In a ceiling fan, a nut on the fixed shaft clamps a cast carrier towards the upper ball bearing. This part passes that clamping force to the bearing's inner ring.

- Distance from the inner ring's upper face to the carrier's flat hub: 9.4 mm.
- The shaft between them is at most 15.01 mm in diameter.
- The bearing's inner ring is 21.4 mm across. The part must not touch the outer ring or shield, which turn.
- A turning cover with a 27 mm bore surrounds its lowest 3 mm.
- Clamping force: 5.4 kN, static. Uneven end faces would tilt the bearing's ring.
- Indoor air, no lubrication.
- Needed: 50,000 a year.

A plain ring does this job, and the room between shaft and inner ring suits a stock tube: precision steel tube, 20 mm outside with a 2 mm wall. Its 16 mm bore clears the shaft by about 0.5 mm a side. When centred, its outside is 0.7 mm within the edge of the 21.4 mm inner ring and leaves 3.5 mm to the turning cover.

Nothing centres it, but pushed right over by its play on the shaft it stays 0.2 mm inside the inner ring's edge. Half-inch pipe, 21.3 mm outside with a 2.6 mm wall, fills the room more closely, but pushed over it overhangs the inner ring by 0.5 mm and can rub on the turning shield; pipe that runs over its nominal diameter makes this worse.

Using the tube as it comes means that neither diameter needs turning. The ring is sawn off, and both ends are ground parallel to a length of 9.4 mm, since only those faces matter to the bearing. Zinc plating keeps off rust.

The section is 113 mm², so 5.4 kN gives 48 MPa. Mild steel S235 carries that with ample reserve.

The part in CadQuery (millimetres):

```python
"""Spacer. Carries the shaft nut's force from the carrier to the upper bearing's inner ring."""

import cadquery as cq

HUB_H = 34
HOUSING_H = 146
RUN_GAP = 3
HOUSING_T = 0.6
CARRIER_H = 82
MOTOR_H = 52
WEB = 3
BOSS_H = 8
BEARING_W = 11
SPACER_D = 20  # stays within the bearing's inner ring when pushed over on the shaft
SPACER_WALL = 2
PAN_H = 26
DIFFUSER_SHOWN = 41
PAN_Z = DIFFUSER_SHOWN + PAN_H
HUB_Z = PAN_Z + RUN_GAP
MOTOR_Z = HUB_Z + HUB_H
SEAM_Z = MOTOR_Z + RUN_GAP + HOUSING_H
CARRIER_Z = SEAM_Z - HOUSING_T - CARRIER_H
POCKET = WEB - BOSS_H
UPPER_BEARING_Z = MOTOR_Z + MOTOR_H - POCKET - BEARING_W
SPACER_L = CARRIER_Z - UPPER_BEARING_Z - BEARING_W
length = SPACER_L
outer = SPACER_D
bore = SPACER_D - 2 * SPACER_WALL
height = length

piece = cq.Workplane("XY").circle(outer / 2).circle(bore / 2).extrude(height)

result = piece
```
